A belt-driven linear axis needs a housing at each end of its 50 mm wide rail, one design for both ends, 4,000 a year. Measured from the pulley's axis and the belt's middle plane, it holds a pulley with 33 mm flanges between two 12 x 28 x 8 bearings, 25 mm apart; the second bearing sits in a round cover with a 35 mm spigot and a 46 x 5.5 mm flange, held by four M3 on a 41 mm circle. The 20 mm belt enters 12.4 to 16.3 mm above and below the axis. The rail's face is 30 mm away, with M4 threads 6 mm to each side, level with the axis and 24 mm below, and 4 mm dowels at 19 mm, 25.5 mm below. Two M3 buffers sit at 19 mm, 24 mm above. A motor bracket uses four M5 on a 55 mm circle. Square nuts must reach the rail's side slots, 6 and 16.5 mm below the axis. The belt pulls up to 765 N; buffers push back with 1.8 kN.

Two housings per axis justify an extrusion die: a 50 x 60 mm section in 6063-T6, sawn to 60 mm, then milled and bored.

The 35 mm chamber leaves 1 mm round the flanges. It and the 28 mm bearing seat are bored from the cover's side in one set-up, so both bearings line up. M5 threads on both side faces let the motor's bracket go on either side.

The belt comes in through two windows, 25 x 6.4 mm, with 45° lead-ins that guide its tip when it is threaded. The lower lead-in is 3.2 mm deep, the upper 0.6 mm.

Screws to the rail go in from the outer end through 7.5 mm access holes, which leave 7.5 mm of metal under their heads. The upper pair lies behind the pulley and must go in first. One dowel hole is a 4.6 mm slot, which takes up pitch error. Stepped notches in the sides lead nuts into the rail's slots, and the buffers sit in seats 2.5 mm deep.

The model, in CadQuery:

```python
"""End housing. Built about the pulley's axis; the rail is toward +X, the cover toward -Y.

The heights in PORTS, DOWELS, FOOT_Z, SWITCH_Z and BUFFER_Z count from the housing's underside, 30 mm below that axis.
"""

from math import radians, tan
import cadquery as cq

WIDTH = 50
BLOCK = 60                                   # length and height of an end housing
AXIS_Z = BLOCK / 2
FLUTE_R, FLUTE_DEPTH, FLUTE_PITCH = 0.5, 0.3, 1.5   # fine grooves along the housing's top
EDGE = 0.4
POINT = 140                                  # drill points
PITCH = {3: 0.5, 4: 0.7, 5: 0.8, 6: 1.0}     # ISO metric coarse threads
CORE = {3: 2.5, 4: 3.3, 5: 4.2, 6: 5.0}
CLEAR = {3: 3.2, 4: 4.5}
FOOT_Z, SWITCH_Z = 13.5, 24
SLOT_M5 = (5.3, 1.8, 8.5, 4.2)               # T-slot for DIN 562 M5 square nuts: mouth, lip, width and depth behind it
SLOT_M3 = (3.3, 1.4, 5.8, 2.5)               # the same for DIN 562 M3
PORTS = [(y, z) for z in (6, AXIS_Z) for y in (-6, 6)]   # screw channels
DOWELS = [(y, 4.5) for y in (-19, 19)]
DOWEL_D, DOWEL_L, DOWEL_DRILL, DOWEL_FIT = 4, 12, 3.8, 0.02
DOWEL_SLOT = 4.6                             # one hole of each housing is a slot, which takes up the error in their pitch
HUB_L = 25
BEARING_D = 28
BEARING_W = 8
SEAT_Y = HUB_L / 2 + BEARING_W
BLOCK_R, BLOCK_FLUTES = 2, 10
MOUNT_PCD, MOUNT_TAP = 55, 8                 # four M5 for the motor bracket
EYE_D = 16
COVER_D, COVER_T, COVER_GAP, COVER_PCD, COVER_TAP = 46, 5.5, 0.2, 41, 6.5
COVER_HEAD_D = 6
CHAMBER_D = 35
RELIEF_D, RELIEF = 21, 0.8                   # clears the inner ring
WINDOW_Z, WINDOW_H, WINDOW_DEPTH = 14, 6.4, 27   # the belt's two ways in, which run into the chamber's wall without a step
WINDOW_LEAD_IN = {1: 0.6, -1: 3.2}           # upper and lower; the lower one lifts the belt's tip off the rail's bosses
ACCESS_D, PORT_GRIP = 7.5, 7.5
NOTCHES = [(FOOT_Z, 10, 7, SLOT_M5), (SWITCH_Z, 6.6, 6, SLOT_M3)]   # nuts are tilted in here: height, width, length, and the slot that it serves
NOTCH_R = 1.6
NOTCH_SIDE_STEP, NOTCH_FLOOR_STEP = 0.1, 0.4   # behind its mouth a notch is a little smaller than its slot, so a nut meets no edge
BUFFER_Y, BUFFER_Z, BUFFER_TAP = 19, 54, 6.5
BUFFER_FLOOR = 2.5
BUFFER_SEAT_D = 9
SIDES = (-1, 1)


def drill_depth(size, tap_depth):
    """A blind tapped hole is drilled three pitches deeper than its thread."""
    return tap_depth + 3 * PITCH[size]


def drilled(d, depth, mouth=0, top_d=0, top_depth=0):
    """What a drill takes out below z = 0, with its point; top_d and top_depth: a thread or reamed length; mouth: its countersink."""
    r, top = d / 2, (top_d or d) / 2
    rim = [(top + 2 * mouth, mouth), (top, -mouth)] if mouth else [(top, 0)]
    step = [(top, -top_depth), (r, -top_depth)] if top_d else []
    profile = [(0, mouth), *rim, *step, (r, -depth), (0, -depth - r / tan(radians(POINT / 2)))]
    return cq.Workplane("XZ").polyline(profile).close().revolve(360, (0, 0, 0), (0, 1, 0)).val()


def tapped(size, depth):
    """A blind tapped hole, countersunk at its mouth."""
    return drilled(CORE[size], drill_depth(size, depth), EDGE, size, depth)


def end_plane(x, way):
    """A workplane on an end face, with its normal pointing out along X."""
    return cq.Workplane(cq.Plane(origin=(x, 0, 0), xDir=(0, way, 0), normal=(way, 0, 0)))


def side_plane(y, way):
    """A workplane on a side face, with its normal pointing out along Y."""
    return cq.Workplane(cq.Plane(origin=(0, y, 0), xDir=(-way, 0, 0), normal=(0, way, 0)))


def notch_levels(width, slot):
    """Width and depth of a notch's mouth, and of the part behind it that leads a nut into its slot."""
    _, lip, slot_w, slot_depth = slot
    return [(width, lip), (slot_w - 2 * NOTCH_SIDE_STEP, lip + slot_depth - NOTCH_FLOOR_STEP)]


front, inner, outer = side_plane(-WIDTH / 2, -1), end_plane(BLOCK / 2, 1), end_plane(-BLOCK / 2, -1)

housing = (
    cq.Workplane("XY")
    .box(BLOCK, WIDTH, BLOCK)
    .edges("|X").fillet(BLOCK_R)
    .faces("<X or >X").edges().chamfer(EDGE)
)
flutes = (
    cq.Workplane("YZ", origin=(0, 0, BLOCK / 2 + FLUTE_R - FLUTE_DEPTH))
    .rarray(FLUTE_PITCH, 1, BLOCK_FLUTES, 1)
    .circle(FLUTE_R)
    .extrude(BLOCK, both=True)
)
housing = housing.cut(flutes)

# Cover recess, pulley chamber and bearing seat, in line
steps = [(0, -WIDTH / 2), (COVER_D / 2 + COVER_GAP, -WIDTH / 2), (COVER_D / 2 + COVER_GAP, COVER_T - WIDTH / 2),
         (CHAMBER_D / 2 + EDGE, COVER_T - WIDTH / 2), (CHAMBER_D / 2, COVER_T - WIDTH / 2 + EDGE), (CHAMBER_D / 2, HUB_L / 2),
         (BEARING_D / 2 + EDGE, HUB_L / 2), (BEARING_D / 2, HUB_L / 2 + EDGE), (BEARING_D / 2, SEAT_Y), (RELIEF_D / 2, SEAT_Y),
         (RELIEF_D / 2, SEAT_Y + RELIEF), (EYE_D / 2, SEAT_Y + RELIEF), (EYE_D / 2, WIDTH / 2 - EDGE), (EYE_D / 2 + EDGE, WIDTH / 2), (0, WIDTH / 2)]
housing = housing.cut(cq.Workplane("XY").polyline(steps).close().revolve(360, (0, 0, 0), (0, 1, 0)))

cover_hole = drilled(CORE[3], drill_depth(3, COVER_TAP), 0, 3, COVER_TAP)
housing = (
    housing
    .copyWorkplane(front)
    .polarArray(COVER_PCD / 2, 0, 360, 4)
    .hole(COVER_HEAD_D, COVER_T)
    .copyWorkplane(side_plane(COVER_T - WIDTH / 2, -1))
    .polarArray(COVER_PCD / 2, 0, 360, 4)
    .cutEach(lambda loc: cover_hole.moved(loc), True)
)

mount_hole = drilled(CORE[5], drill_depth(5, MOUNT_TAP), 0, 5, MOUNT_TAP)
for way in SIDES:
    housing = (
        housing
        .copyWorkplane(side_plane(way * WIDTH / 2, way))
        .polarArray(MOUNT_PCD / 2, 45, 360, 4)
        .cutEach(lambda loc: mount_hole.moved(loc), True)
    )
    for z, mouth, length, slot in NOTCHES:
        for width, depth in notch_levels(mouth, slot):
            notch = (
                cq.Workplane("XY")
                .box(2 * length, 2 * depth, width)
                .edges("|Y").fillet(NOTCH_R)
                .translate((BLOCK / 2, way * WIDTH / 2, z - AXIS_Z))
            )
            housing = housing.cut(notch)

for way, lead_in in WINDOW_LEAD_IN.items():
    housing = (
        housing
        .copyWorkplane(inner)
        .pushPoints([(0, way * WINDOW_Z)])
        .slot2D(HUB_L, WINDOW_H)
        .cutBlind(-WINDOW_DEPTH)
        .copyWorkplane(end_plane(BLOCK / 2 - lead_in, 1))
        .pushPoints([(0, way * WINDOW_Z)])
        .slot2D(HUB_L, WINDOW_H)
        .cutBlind(lead_in, taper=-45)
    )

housing = (
    housing
    .copyWorkplane(outer)
    .pushPoints([(y, z - AXIS_Z) for y, z in PORTS])
    .cboreHole(CLEAR[4], ACCESS_D, BLOCK - PORT_GRIP)
)

dowel_hole = drilled(DOWEL_DRILL, DOWEL_L / 2 + 2, EDGE, DOWEL_D + DOWEL_FIT, DOWEL_L / 2 + 1)
buffer_hole = tapped(3, BUFFER_TAP)
buffers = [(way * BUFFER_Y, BUFFER_Z - AXIS_Z) for way in SIDES]
housing = (
    housing
    .copyWorkplane(inner)
    .pushPoints([(y, z - AXIS_Z) for y, z in DOWELS])
    .cutEach(lambda loc: dowel_hole.moved(loc), True)
    .copyWorkplane(inner)
    .pushPoints(buffers)
    .hole(BUFFER_SEAT_D, BUFFER_FLOOR)
    .copyWorkplane(end_plane(BLOCK / 2 - BUFFER_FLOOR, 1))
    .pushPoints(buffers)
    .cutEach(lambda loc: buffer_hole.moved(loc), True)
    .copyWorkplane(inner)
    .pushPoints([(DOWELS[1][0], DOWELS[1][1] - AXIS_Z)])
    .slot2D(DOWEL_SLOT, DOWEL_D + DOWEL_FIT)
    .cutBlind(-DOWEL_L / 2 - 1)
)

result = housing
```
